Two gears of a servo's train turn freely on one fixed axle, which this part provides. Measured from the floor of the lower seat, its ends sit in bronze bushes with 2.5 mm bores, from 0 to 2.1 mm and from 11.95 to 14.05 mm, where the upper seat is closed; the lower gear runs between them at 3,740 rpm with up to 90 N, and the upper one at 275 rpm with 540 N at a height of 7.2 mm and 220 N at 10.8 mm when the servo stalls. The gears' hardened steel bores measure 2.52 mm, everything is greased, and 1,500 are wanted yearly.

At stall this axle is a short beam between bush faces 9.85 mm apart. With all loads taken as points in one plane, the moment under the 540 N is about 1,540 N mm. A 2.5 mm round section has a modulus of 1.53 mm³, so the stress is about 1,000 MPa at most. Soft steel would bend.

Through-hardened 100Cr6 stands that, and its hard surface also suits the gears that run on it. The pin is turned from rod, hardened and ground to 2.5 mm, which leaves the gears 0.02 mm of play.

It is 13.9 mm long, 0.15 less than the distance between the seats' floors, so closing the case never squeezes it. Chamfers of 0.15 mm lead both ends into the bushes. It has no shoulder or groove, because the closed seats keep it in place.

The model, in build123d:

```python
"""Centre pin."""

from build123d import *

DECK_Z = 23.7
HIGH_CEILING = 33.75
CENTRE_PIN_D = 2.5
PIN_CHAMFER, PIN_END_PLAY = 0.15, 0.15
BUSH_SEAT_DEPTH = 2
PIN_TOP = HIGH_CEILING + BUSH_SEAT_DEPTH - PIN_END_PLAY
CENTRE_PIN_Z = DECK_Z - BUSH_SEAT_DEPTH
STANDING = (Align.CENTER, Align.CENTER, Align.MIN)
d = CENTRE_PIN_D
length = PIN_TOP - CENTRE_PIN_Z

with BuildPart() as pin:
    Cylinder(d / 2, length, align=STANDING)
    chamfer(pin.edges().filter_by(GeomType.CIRCLE), PIN_CHAMFER)

result = pin.part
```
